A music box needs its front wall, which joins two side walls and the floor and carries the front edge of the shut lid, whose underside lies 34.5 mm above the table. From the middle of the bottom edge, the side walls' outer faces stand at ±32 mm; they are 3.5 mm thick, and each has four open notches in its front edge, 3.5 mm deep and 4.1 mm high, starting 4.1, 12.3, 20.5 and 28.7 mm up. The floor is 3.5 mm thick, flush with the bottom, and reaches through this wall with four tabs 8.8 mm wide at 13.2 mm pitch, centred; the only loads are the lid's weight and a squeezing hand, retailers want their own pattern on the face, and the yearly need is 200,000.

Everything here can be a through cut, so I choose 3.5 mm plywood and a laser, which can also burn each retailer's pattern without new tooling. The sheet matches the depth of the side walls' notches, and the corners come out flush.

The body is 57 mm long between the side walls, and four fingers at each end bring it to 64 mm. Each finger is 3.9 mm high in a 4.1 mm notch: 0.1 mm above and below for glue. Along the bottom, four notches 9 mm wide and 3.5 mm high take the floor's tabs with the same play. They leave 4.2 mm of wood between them, more than the sheet's thickness, so the webs survive handling before the glue sets. The top edge is straight at 34.5 mm and serves as the lid's rest.

The model, in FreeCAD:

```python
"""Front wall."""

import FreeCAD as App
import Part
from FreeCAD import Vector

LENGTH = 64
HEIGHT = 38
PLY = 3.5
FINGER, FINGERS, TABS, GLUE_GAP = 4.1, 4, 4, 0.1
LONG_TAB, LONG_TAB_PITCH = 9, 13.2
height = HEIGHT - PLY

panel_length = LENGTH - 2 * PLY
panel = Part.makeBox(panel_length, height, PLY, Vector(-panel_length / 2, 0, 0))

fingers = [
    Part.makeBox(
        LENGTH,
        FINGER - 2 * GLUE_GAP,
        PLY,
        Vector(-LENGTH / 2, (2 * i + 1) * FINGER + GLUE_GAP, 0),
    )
    for i in range(FINGERS)
]

slots = []
for i in range(TABS):
    x = (i - (TABS - 1) / 2) * LONG_TAB_PITCH
    slots.append(
        Part.makeBox(LONG_TAB, 2 * PLY, 3 * PLY, Vector(x - LONG_TAB / 2, -PLY, -PLY))
    )

wall = panel.multiFuse(fingers).cut(Part.makeCompound(slots)).removeSplitter()

result = wall
Part.show(result)
```
